The lower end of an upright linear axis is open: a channel with a separate front cover. Close it, and hold the cover's lower end with the same part. It hangs above wet glue, and people wipe it.

Heights are from the channel's back, y from its centre:
- Channel: 84 wide, 60 high. M3 threads in its end at y = ±33, height 4, and y = ±39, height 49.
- Cover: 54 wide, front face at height 70. M3 threads in its end at y = ±23, height 66.
- Everything inside ends flush with the channel or short of it.
- A tool plate slides past at height 74.

It carries the weight of the cover's lower end and the odd knock. One per machine, 60 machines a year.

One flat plate does both jobs, since channel and cover end in the same plane. I laser it from 3 mm 304 stainless and tumble the edges. Stainless can be scraped clean of cured glue, which painted steel cannot.

The outline follows what it closes. It is 86 mm wide over the channel, 1 mm more on each side, so that neither the tolerance on the channel's width nor the screws' play in their holes leaves a sharp edge exposed along its sides. From height 60 it slopes in to the 54 mm width of the cover and ends at 70, level with the cover's face. The sliding tool plate then passes with 4 mm to spare. All corners have a 2 mm radius. The back edge lies 1 mm behind the channel's back, at height -1, where there is free room. If it ended flush, the channel's sharp back corners would stand out 0.24 mm past the rounding, where people wipe; here the same radius covers them by 0.6 mm.

Six plain 3.4 mm holes take M3 screws: four into the channel, two into the cover. The cover's two can come out alone: once the tool plate and the cover's two upper screws are off as well, the cover lifts away for greasing while this plate stays on. Flat and without countersinks, it needs no second operation beyond deburring.

CAD program (CadQuery, mm):

```python
"""Z end plate."""

import cadquery as cq

CLEAR = {3: 3.4, 4: 4.5, 5: 5.5, 6: 6.6, 8: 9}  # ISO 273, medium
BOTH = (-1, 1)
FLOOR = 8
MODULE_WALL = 6
w, h = 84, 60
cover = (54, 70)
ports = [(s * y, z) for s in BOTH for y, z in ((w / 2 - 9, FLOOR / 2), ((w - MODULE_WALL) / 2, h - 11))]
beads = [(s * (cover[0] / 2 - 4), cover[1] - 4) for s in BOTH]
Z_END_T = 3


def mirrored(half):
    """A whole outline from its right half."""
    return half + [(-y, z) for y, z in reversed(half)]


side, back = w / 2 + 1, -1  # 1 past the channel, so that the rounding covers its back corners
plate = (
    cq.Workplane("YZ", origin=(-Z_END_T / 2, 0, 0))
    .polyline(mirrored([(side, back), (side, h), (cover[0] / 2, cover[1])]))
    .close()
    .extrude(Z_END_T)
    .edges("|X")
    .fillet(2)
    .faces(">X")
    .workplane(origin=(0, 0, 0))
    .pushPoints(ports + beads)
    .hole(CLEAR[3])
)

result = plate
```
